This floor carries a toy's disc launcher. Datum: the disc stack's axis, on the sliding face; (x, y) with y rearward, z up, in mm.

- Foam discs, 35 × 4.5, slide forward to the rollers.
- A pusher's fin, 3 wide, stands through the floor from y 18.7 to 37.7 and moves 26 forward.
- Roller: 32 across at (32.5, −29), 12,000 rpm, on a motor hung below (20 across, 15 over flats, 25 long).
- Idler: (−23.5, −29), on a 3 mm pin.
- Cover: z 7; screws (−21.4, −16), (22.6, 6), (24.2, −50).
- Feed gearbox: z −21.9; screws (18.5, −14), (−21.8, −35.6).
- Pusher guide screws: z −6, (±7, −17).
- Switch: z −8.1, (21.8, 22).
- Return spring: hooks on at (−18.5, 34), z −5; 2 N.
- Body bosses: y 34, x 24, z 14 and 20.5.
- Body ledges, just under the floor: x ±7 to ±15, from y 35 back; x ±18, from y −55 forward.
- 100,000 a year.

So many mounting points at different heights are cheapest as posts on one moulding. ABS is stiff enough for these small loads and takes thread-forming screws.

The floor is 1.6 mm thick. Curbs 35.6 mm apart guide the disc with 0.3 mm each side, and a slit 3.4 mm wide lets the fin through. A curved wall round the outside of the roller keeps wires off it.

The motor is pressed into a socket that follows its flats, so it can't turn. Two hooks snap under its far end and hold it up if the toy is dropped. Windows in the floor let the mould reach their barbs, and another does the same for the tongue that holds the spring, so no slide is needed.

The idler's pin is pressed into a boss 5.9 mm long. An upright ear with one open notch takes both body screws. Most walls and posts have 0.6 mm rounds at their roots, where they would crack first.

The screw holes in the two posts for the feed gearbox run on up to the floor, 20.3 mm deep, which leaves walls of 1.4 to 1.8 mm. Holes of 6.8 mm would be enough for the screws, but above them the posts would be solid for 13.5 mm and up to 5 mm thick, three times the floor: they could shrink into voids and would slow the moulding. The mould's pins for these holes are slender, 1.8 mm tapering to 1.4, so they should be replaceable.

CAD program (build123d, mm):

```python
"""Deck."""

import math
from build123d import *

def rect(x0, x1, y0, y1, r=0):
    return [(x0, y0, r), (x1, y0, r), (x1, y1, r), (x0, y1, r)]


WALL, DRAFT = 1.6, 1.0
CORNER, SHUT_OFF = WALL / 2, 3.2  # the radius of hidden inside corners; the lean of an opening's edges, where cavity and core shut on each other
PILOT = 1.8
BOSS = 4.6
SPIGOT = 1.0
EAR_THICK = 2.1
PIN = 3
IDLER_D = 14
MOTOR_CAN = (20, 15, 25)
LEAF_BLOCK = 3.4
MAIN_BOARD_Y = 34
DISC = (35, 12, 4.5)
DECK = 188
CHANNEL = 7
TRACK = 35.6
NIP = 33
ROLLER_Y = -29
ROLLER = 32
LAUNCH_AT, LAUNCH_IDLER_AT = ((NIP + ROLLER) / 2, ROLLER_Y), (-(NIP + IDLER_D) / 2, ROLLER_Y)
DECK_PLAN = [(22, -62.5), (28, -54), (28, -48.2), (51.7, -48.2, 18), (51.7, -9.8, 18), (26, -9.8), (26, 12), (29, 16), (29, 39.6), (-24, 39.6), (-24, -9), (-31, -18, 3), (-31, -42, 3), (-25, -48), (-22, -62.5)]
COVER_SCREWS, DECK_SCREWS = [(-21.4, -16), (22.6, 6), (24.2, -50)], [(24, 202), (24, 208.5)]
CAM_THROW = 13
FEED_GEARBOX_Z = 164.1
FEED_EARS = [(18.5, -14), (-21.8, -35.6)]
PUSHER_Z, PUSHER_FIN, PUSHER_GUIDES = 182.2, (18.7, 37.7, 3), [(7, -17), (-7, -17)]
RETURN_SPRING, SPRING_X, SPRING_EYE, SPRING_TONGUE = (5, 0.4, 31, 27), -18.5, 1.4, (3.2, 1.8)  # across, wire, fitted and free length; the tongues that its hooks go through: wide, thick
SPRING_ENDS = (33.5 - RETURN_SPRING[2], 33.5)
FEED_SWITCH_AT = (21.8, 22, 176.5)
DECK_ROOT = 0.6  # the round at the root of its walls and posts
MOTOR_HOOK, HOOK_END = (4.4, 1.5, 0.7), -WALL - MOTOR_CAN[2] - 0.05  # wide at its barb, thick, barb; the barb's face, from the deck


def outline(points, inset=0.0, z=0.0, least=0.0):
    """A closed wire through corners (x, y) or (x, y, radius), moved in by inset. least: no corner is sharper than this radius."""
    if sum(a[0] * b[1] - b[0] * a[1] for a, b in zip(points, [*points[1:], points[0]])) < 0:
        points = points[::-1]
    spots = [Vector(p[0], p[1], z) for p in points]
    ways = [(b - a).normalized() for a, b in zip(spots, [*spots[1:], spots[0]])]
    corners = []
    for k, point in enumerate(points):
        a, b = ways[k - 1], ways[k]
        turn = math.atan2(a.cross(b).Z, a.dot(b))
        inward = Vector(-a.Y - b.Y, a.X + b.X).normalized()
        spot = spots[k] + inward * (inset / math.cos(turn / 2))
        radius = max(point[2] - math.copysign(1, turn) * inset, 0.3, least) if len(point) > 2 and point[2] else least
        reach, rise = radius * abs(math.tan(turn / 2)), math.copysign(radius / math.cos(turn / 2) - radius, turn)
        corners.append((spot - a * reach, spot + inward * rise, spot + b * reach))
    edges = []
    for (start, middle, end), following in zip(corners, [*corners[1:], corners[0]]):
        if (end - start).length > 1e-6:
            edges.append(Edge.make_three_point_arc(start, middle, end))
        edges.append(Edge.make_line(end, following[0]))
    return Wire(edges)


def both(points):
    """The whole outline from its half at x > 0."""
    return [*points, *((-p[0], *p[1:]) for p in points[::-1] if p[0])]


def loft(wires, ruled=True):
    return Solid.make_loft(list(wires), ruled)


def pad(points, z1, z0=0.0, w=0.0, bevel=0.0, draft=DRAFT):
    """A drafted prism that has this outline at z0 and narrows toward z1, with a bevel round its top. The room under a wide bevel has round corners."""
    way, slope = math.copysign(1, z1 - z0), math.tan(math.radians(draft))
    levels = [(-1 if w > 0 else 0, 0), *([(abs(z1 - z0) - bevel - 0.6 * w, 0)] if bevel else []), (abs(z1 - z0) - w, max(bevel - 0.4 * w, 0.01) if bevel else 0)]
    room = w == WALL and bevel >= 1.5
    solid = loft(outline(points, w + h * slope + edge, z0 + way * h, room * (CORNER + 0.2)) for h, edge in levels)
    return solid.fillet(CORNER, [edge for edge in solid.edges() if abs((edge @ 0 - edge @ 1).Z) < 1e-4 and (edge @ 0).Z > z0]) if room else solid


def plate(points, z0, z1):
    """A prism without draft: walls up to 3 mm, and stamped or routed sheet."""
    return Solid.extrude(Face(outline(points, 0, z0)), (0, 0, z1 - z0))


def turned(profile, at=(0, 0), w=None):
    """A solid of revolution about Z from corners (r, z) or (r, z, radius). With w, the profile runs from the rim at its base to the axis."""
    face = Face(outline(profile)) if w is None else (Face(outline(both(profile), w)) & Face(outline(rect(0, 200, -1 if w > 0 else 0, 200)))).faces()[0]
    return Solid.revolve(face.rotate(Axis.X, 90), 360, Axis.Z).translate((*at, 0))


def post(at, d, z0, z1, draft=0.6, lead=0.0):
    """A round boss, peg or hole: d across at z1, wider toward z0 by its draft, with a lead-in at z1."""
    way, root = math.copysign(1, z1 - z0), d / 2 + abs(z1 - z0) * math.tan(math.radians(draft))
    tip = [(d / 2, z1 - way * abs(lead)), (d / 2 - lead, z1)] if lead else [(d / 2, z1)]
    return turned([(0, z0), (root, z0), *tip, (0, z1)], at)


def rod(d, a, b):
    """A plain cylinder from the point a to the point b."""
    a, b = Vector(a), Vector(b)
    return Solid.make_cylinder(d / 2, (b - a).length, Plane(a, z_dir=b - a))


def brick(x0, x1, y0, y1, z0, z1):
    return Solid.make_box(x1 - x0, y1 - y0, z1 - z0, Plane((x0, y0, z0)))


def union(*solids):
    return solids[0].fuse(*solids[1:]) if len(solids) > 1 else solids[0]


def rooted(solid, z, r=CORNER):
    """A wall or post that stands on the level z, with a round at its root."""
    floor = brick(-200, 200, -200, 200, *sorted((z, z + math.copysign(1, z - solid.center().Z))))
    whole = (solid + floor).solid()
    return whole.fillet(r, [edge for edge in whole.edges() if abs(edge.center().Z - z) < 1e-4 and edge.center().length < 200]) - floor


def lean(height):
    """How far a shut-off face leans over this height."""
    return height * math.tan(math.radians(SHUT_OFF))


def pair(solid):
    """The solid and its mirror image at -x."""
    return [solid, solid.mirror(Plane.YZ)]


def strip(points, width):
    """The outline of a band along a line through corners (x, y, radius)."""
    spots = [Vector(*p[:2]) for p in points]
    ways = [(b - a).normalized() for a, b in zip(spots, spots[1:])]
    sides = {1: [], -1: []}
    for point, spot, a, b in zip(points, spots, [ways[0], *ways], [*ways, ways[-1]]):
        turn = math.atan2(a.cross(b).Z, a.dot(b))
        for side, corners in sides.items():
            place = spot + Vector(-a.Y - b.Y, a.X + b.X).normalized() * (side * width / 2 / math.cos(turn / 2))
            corners.append((place.X, place.Y, point[2] - side * math.copysign(width / 2, turn) if len(point) > 2 and point[2] else 0))
    return [*sides[1], *sides[-1][::-1]]


def meeting(spots):
    return [((x, y), sum(past)) for x, y, *past in spots]


def pilots(spots, mouth=-SPIGOT, depth=7.4, way=1):
    """Cored holes for the thread-forming screws, each with a lead-in."""
    r = PILOT / 2
    profile = lambda z: [(0, z - way), (r + 0.25, z - way), (r + 0.25, z), (r, z + way * 0.35), (r - depth * 0.01, z + way * depth), (0, z + way * depth)]
    return [turned(profile(mouth + past), at) for at, past in meeting(spots)]


def bore(d, z0, z1, at=(0, 0), lead=0.25):
    """A through hole with a lead-in at each mouth."""
    r = d / 2
    return turned([(0, z0 - 1), (r + lead, z0 - 1), (r + lead, z0), (r, z0 + lead), (r, z1 - lead), (r + lead, z1), (r + lead, z1 + 1), (0, z1 + 1)], at)


def notched_ear(at, x0, x1, y0, y1, z0, z1):
    """An ear across Y that stands along Z from z0, with a notch from its end z1 down to its screw at (x, z)."""
    way = math.copysign(1, z1 - z0)
    notch = loft(Plane.XZ * outline([(at[0] - 1.3, at[1] - way * 1.3, 1.25), (at[0] + 1.3, at[1] - way * 1.3, 1.25), (at[0] + 1.5, z1 + way), (at[0] - 1.5, z1 + way)], 0, -y) for y in (y0 - 1, y1 + 1))
    return pad(rect(x0, x1, y0, y1), z1, z0, draft=0.55) - notch


def motor_socket(grow, z0, z1, draft):
    """The outline of the motor's can, with straight chords for its flats."""
    wide, flats, _ = MOTOR_CAN
    slope = math.tan(math.radians(draft)) * abs(z1 - z0)
    face = lambda g, z: (Face(Wire.make_circle(wide / 2 + g)) & Face(outline(rect(-20, 20, -flats / 2 - g, flats / 2 + g)))).faces()[0].outer_wire().translate((*LAUNCH_AT, z))
    return loft([face(grow, z0), face(grow + slope, z1)])


def hook_taper(x0):
    """A hook and its window narrow together toward the barb, beyond this distance from the motor's axis."""
    half = MOTOR_HOOK[0] / 2 + lean(1 - HOOK_END)
    return pad(rect(x0 - lean(1 - HOOK_END), 20, -half, half), HOOK_END - 3, 1, draft=SHUT_OFF)


def motor_hooks():
    """They snap under the end bell of the launch motor, at its round sides, and hold it up against the deck."""
    r, end, (_, thick, barb) = MOTOR_CAN[0] / 2, HOOK_END, MOTOR_HOOK
    side = [(r, -1), (r, end), (r - barb, end), (r - barb, end - 0.5), (r + 0.5, end - 2.6), (r + thick + 0.05, end - 2.6), (r + thick + 0.35, -WALL, CORNER), (r + thick + 2, -WALL), (r + thick + 2, -1)]
    hook = Plane.XZ * plate(side, -10, 10) & hook_taper(r - 2.5)
    return [solid.translate((*LAUNCH_AT, 0)) for solid in pair(hook)]


def hook_windows():
    """Through these the cavity reaches the barbs of the motor's hooks."""
    r = MOTOR_CAN[0] / 2
    return [solid.translate((*LAUNCH_AT, 0)) for solid in pair(pad(rect(0, r + 0.35, -10, 10), HOOK_END, 1, draft=0.55) & hook_taper(r - 2.5))]


def spring_window(z):
    """Through it the cavity reaches the tongue for the return spring."""
    half = SPRING_TONGUE[0] / 2 + 0.5
    return pad(rect(SPRING_X - half, SPRING_X + half, SPRING_ENDS[1] - 2, SPRING_ENDS[1] + 3.4), z, 1, draft=SHUT_OFF)


r, under_side, stroke = TRACK / 2, -WALL, 2 * CAM_THROW
front, back, fin = PUSHER_FIN
curb = [(r - 1, -1), (r + 3, -1), (r + 3, 0), (r + 2, 0, DECK_ROOT), (r + 1.8, CHANNEL), (r + 0.7, CHANNEL), (r + 0.15, CHANNEL - 2), (r, 0, r - DISC[0] / 2), (r - 1, 0)]  # its inner round ends at a disc's edge
track = union(turned(curb) & brick(0, 30, 0, 30, -2, 10), Plane.XZ * plate(curb, 0, 20)) & pad(rect(fin / 2 + 0.5, 30, -17.5, 30), 10, -1)
mouth = pad(strip([(r + 1.9, -40.5), (r + 3.1, -62)], 1.5), CHANNEL)
inner = ROLLER / 2 + 1
guard = turned([(inner, 0), (inner + 1.5, 0), (inner + 1.3, CHANNEL - 0.2), (inner + 0.2, CHANNEL - 0.2)], LAUNCH_AT) & pad(rect(LAUNCH_AT[0], 60, -60, 0), 10, -0.5)  # it keeps wires off the roller
(x, low), (_, high) = DECK_SCREWS
ear = notched_ear((x, low - DECK), x - 4.5, x + 4.5, MAIN_BOARD_Y - EAR_THICK - 0.1, MAIN_BOARD_Y + 0.1, 0, high - DECK + 3)
feed_face, guide_face = FEED_GEARBOX_Z + 2 - DECK, PUSHER_Z - 0.2 - DECK
(*switch, switch_z), (wide, thick), eye, tongue = FEED_SWITCH_AT, SPRING_TONGUE, (SPRING_X, SPRING_ENDS[1] + SPRING_EYE / 2), PUSHER_Z - DECK
switch_face = switch_z + LEAF_BLOCK - DECK
above = [*pair(mouth), guard, ear, *(post(at, BOSS, 0, CHANNEL) for at in COVER_SCREWS)]
below = [*(post(at, BOSS, under_side, feed_face) for at in FEED_EARS), *(post(at, BOSS, under_side, guide_face) for at in PUSHER_GUIDES), post(LAUNCH_IDLER_AT, 5.6, under_side, -5.5, 2 * DRAFT),
         post(switch, BOSS + 0.6, under_side, switch_face), pad(rect(switch[0] + 3.55, switch[0] + 5, switch[1] - 3.5, switch[1] + 3.5), switch_face - 2, under_side, draft=0.55)]  # the home switch lies against the rib
with BuildPart() as deck:
    add(plate(DECK_PLAN, under_side, 0))
    add([*pair(track), post(LAUNCH_IDLER_AT, 5, 0, 0.4)])
    add([rooted(solid, 0, DECK_ROOT) & plate(DECK_PLAN, 0, 40) for solid in above])
    add([rooted(solid, under_side, DECK_ROOT) for solid in below])
    add(pad(rect(switch[0] + 2, switch[0] + 4, switch[1] - 1.5, switch[1] + 1.5), switch_face + 0.2, under_side, draft=0.55))
    add([pad(rect(SPRING_X - wide / 2 - 0.2, SPRING_X + wide / 2 + 0.2, eye[1] + 2, eye[1] + 4.8), tongue, under_side), plate(rect(SPRING_X - wide / 2, SPRING_X + wide / 2, eye[1] - 2, eye[1] + 4, 1), tongue, tongue + thick)])
    add([spring_window(tongue + thick), rod(SPRING_EYE, (*eye, tongue - 1), (*eye, -3)), *pilots([switch], switch_face, 6.6)], mode=Mode.SUBTRACT)
    add(rooted(motor_socket(1.6, under_side, -13, -0.6), under_side, DECK_ROOT))
    add([motor_socket(-0.05, under_side, under_side - 2.8, 0), motor_socket(0.03, under_side - 2.8, -14, 0.6), rod(6.2, (*LAUNCH_AT, -3), (*LAUNCH_AT, 1))], mode=Mode.SUBTRACT)
    add(motor_hooks())
    add(hook_windows(), mode=Mode.SUBTRACT)
    add([*pilots(COVER_SCREWS, CHANNEL, 7, -1), *pilots(FEED_EARS, feed_face, under_side - feed_face), *pilots(PUSHER_GUIDES, guide_face, 7), bore(PIN - 0.04, -5.5, 0.4, LAUNCH_IDLER_AT)], mode=Mode.SUBTRACT)  # the long posts of the feed gearbox are cored up to the floor, so that they are nowhere thick
    add(brick(-fin / 2 - 0.2, fin / 2 + 0.2, front - stroke - 0.4, back + 0.4, -3, 1), mode=Mode.SUBTRACT)

result = deck.part
```
